For its third and fourth station a hand-turned indexing table takes two more index pins, 400 a year, which the user screws in from above with a 5 mm hex key in place of plugs. Depths count from the plate's top: the seat is Ø14.5 mm down to 3.3 mm, M12×1 to 11.8 mm and Ø11 H7 to 20 mm, where the plate ends. Below it, greased and in a dry hall, a hardened jaw stops the pin from 21 mm down in a hollow with a taper of 7° a side, Ø11.2 mm at its top for the pin's Ø10.6 mm, with blows of 560 Nm / 54.5 mm = 10.3 kN; a pawl with a 20° ramp is pressed down by the pin's end and wedges it from behind, a cam with a 40° toe pushes on that end, and the drawn jaw, at 25.8 mm, must let the pin pass.

The pin has to take 10.3 kN on a short stub and wear little at its tip. I turn it from 34CrNiMo6, nitride it for a hard skin on a tough core, and grind shank and taper. At the top of the jaw the shear is 10,300 / (π/4 × 10.6²) = 117 MPa. Bending weighs more: the jaw pushes at a depth of about 22.6 mm, 6.7 mm below the shank's middle, which gives at most 10,300 × 6.7 / (π/32 × 11³) = 528 MPa, against a yield of about 900 MPa for the tempered core.

The head, Ø14 × 3 mm, lies 0.3 mm under the plate's face. Below the thread a relief groove separates it from the Ø10.99 mm shank, which bears over 7.2 mm. As the jaw pushes below it, the thread, about 7.5 mm deep, holds against the tilt, and the shank carries 10.3 × (22.6 − 7.5) / (15.9 − 7.5) = 18.5 kN: 18,500 / (11 × 7.2) = 234 MPa. The taper begins about 0.5 mm inside the guide and so spares the edge of its mouth. The pin ends 25 mm deep, which gives the jaw 4 mm of overlap and leaves 0.8 mm when it is drawn.

Two end cones match their partners, 20° for the pawl's ramp and 40° for the cam's toe, so neither runs on a sharp edge.

The part in build123d (millimetres):

```python
"""Kit pin, head up. The constants in _Z are heights over the table's underside, with the plate's top at 62; the solid's origin is under the head, 3.3 mm below that top."""

import math
from build123d import *

SEAT_THREAD = (12, 1)
SOCKET_LEAD = 0.6  # radius of a socket's countersink, in keys
EDGE = 0.5
SMALL_EDGE = 0.25
DRILL_POINT = 140
UNDER_FLUSH = 0.3  # the head lies so far under the plate's face
HEIGHT = 62
PLUG_HEAD_D = 14
PLUG_HEAD_H = 3
PLUG_KEY = 5
PIN_D, PIN_TIP_Z, PIN_TAPER_L, WEDGE_ANGLE = 11, 37, 5.5, 7  # the taper begins inside the guide, and so spares the edge of its mouth
PIN_END_D, RAMP_ANGLE, PIN_CONE_D, TOE_ANGLE = 7.4, 20, 8.2, 40  # one end cone lies on the pawl's ramp, the next on the cam's toe
PIN_PLAY, PIN_THREAD_L, PIN_NECK_D, PIN_NECK_W, PIN_RELIEF_W, PIN_RELIEF_R = 0.01, 7, 10.6, 1.5, 2, 0.75
PIN_KEY_DEPTH, BROACH_PILOT, CHIP_ROOM = 3, 0.1, 1
SEAT_BORE_DEPTH = PLUG_HEAD_H + UNDER_FLUSH
HEAD_Z = HEIGHT - SEAT_BORE_DEPTH
ON_BASE = (Align.CENTER, Align.CENTER, Align.MIN)
HANGING = (Align.CENTER, Align.CENTER, Align.MAX)


def tan(angle):
    return math.tan(math.radians(angle))


def pin_radius(z):
    """Radius of an index pin's taper at the height z."""
    return PIN_D / 2 - (PIN_TIP_Z + PIN_TAPER_L - z) * tan(WEDGE_ANGLE)


PIN_CONE_Z = PIN_TIP_Z + (PIN_CONE_D - PIN_END_D) / 2 * tan(RAMP_ANGLE)  # where a pin's two end cones meet
PIN_KNEE_Z = PIN_CONE_Z + (pin_radius(PIN_CONE_Z) - PIN_CONE_D / 2) / (1 / tan(TOE_ANGLE) - tan(WEDGE_ANGLE))  # where the steeper one meets its taper


def half_section(*points):
    """The (radius, z) outline of a turned shape."""
    with BuildSketch(Plane.XZ) as section:
        with BuildLine():
            Polyline(*points, close=True)
        make_face()
    return section.sketch


def rims(shape, diameter, z):
    """The circular edges of that diameter at that height."""
    return [e for e in shape.edges().filter_by(GeomType.CIRCLE) if abs(2 * e.radius - diameter) < 1e-4 and abs(e.arc_center.Z - z) < 1e-4]


def drilled_hole(d, depth):
    """A hole that ends in the drill's point, at the current locations."""
    with BuildPart(mode=Mode.PRIVATE) as cutter:
        revolve(half_section((0, 0), (d / 2, 0), (d / 2, -depth), (0, -depth - d / 2 / tan(DRILL_POINT / 2))), Axis.Z)
    add(cutter.part, mode=Mode.SUBTRACT)


def hex_socket(key, top_z, depth):
    """A hexagon socket on the axis, with its lead-in."""
    with BuildSketch(Plane.XY.offset(top_z)) as socket:
        RegularPolygon(key / 2, 6, major_radius=False)
    extrude(socket.sketch, -depth, mode=Mode.SUBTRACT)
    with Locations((0, 0, top_z)):
        Cone(0, SOCKET_LEAD * key, SOCKET_LEAD * key, align=HANGING, mode=Mode.SUBTRACT)


def groove(root_d, outer_d, from_z, width, corner_r=0):
    """A groove round the outside, with square or rounded corners at its root."""
    with BuildSketch(Plane.XZ) as section:
        with Locations((root_d / 2, from_z)):
            Rectangle((outer_d - root_d) / 2, width, align=(Align.MIN, Align.MIN))
        if corner_r:
            fillet(section.vertices().group_by(Axis.X)[0], corner_r)
    revolve(section.sketch, Axis.Z, mode=Mode.SUBTRACT)


def threaded_head(key):
    """Flush head with its socket, and the M12 x 1 thread, as pins and seat plugs have them; the origin is under the head."""
    with BuildPart() as head:
        Cylinder(PLUG_HEAD_D / 2, PLUG_HEAD_H, align=ON_BASE)
        Cylinder(SEAT_THREAD[0] / 2, PIN_THREAD_L, align=HANGING)
        groove(PIN_NECK_D, PLUG_HEAD_D, -PIN_NECK_W, PIN_NECK_W, EDGE)
        chamfer(rims(head, PLUG_HEAD_D, PLUG_HEAD_H), SMALL_EDGE)
        chamfer(rims(head, SEAT_THREAD[0], -PIN_THREAD_L), (SEAT_THREAD[0] - PIN_D + PIN_PLAY) / 2)
        with Locations((0, 0, PLUG_HEAD_H)):
            drilled_hole(key + BROACH_PILOT, PIN_KEY_DEPTH + CHIP_ROOM)
        hex_socket(key, PLUG_HEAD_H, PIN_KEY_DEPTH)
    return head.part


key = PLUG_KEY

shank_r = (PIN_D - PIN_PLAY) / 2
taper_top_z = PIN_TIP_Z + (shank_r - pin_radius(PIN_TIP_Z)) / tan(WEDGE_ANGLE)
with BuildPart() as pin:
    revolve(half_section(
        (0, PIN_TIP_Z - HEAD_Z), (PIN_END_D / 2, PIN_TIP_Z - HEAD_Z), (PIN_CONE_D / 2, PIN_CONE_Z - HEAD_Z),
        (pin_radius(PIN_KNEE_Z), PIN_KNEE_Z - HEAD_Z), (shank_r, taper_top_z - HEAD_Z), (shank_r, -PIN_THREAD_L), (0, -PIN_THREAD_L),
    ), Axis.Z)
    add(threaded_head(key))
    groove(PIN_NECK_D, PLUG_HEAD_D, -PIN_THREAD_L - PIN_RELIEF_W, PIN_RELIEF_W, PIN_RELIEF_R)

result = pin.part
```
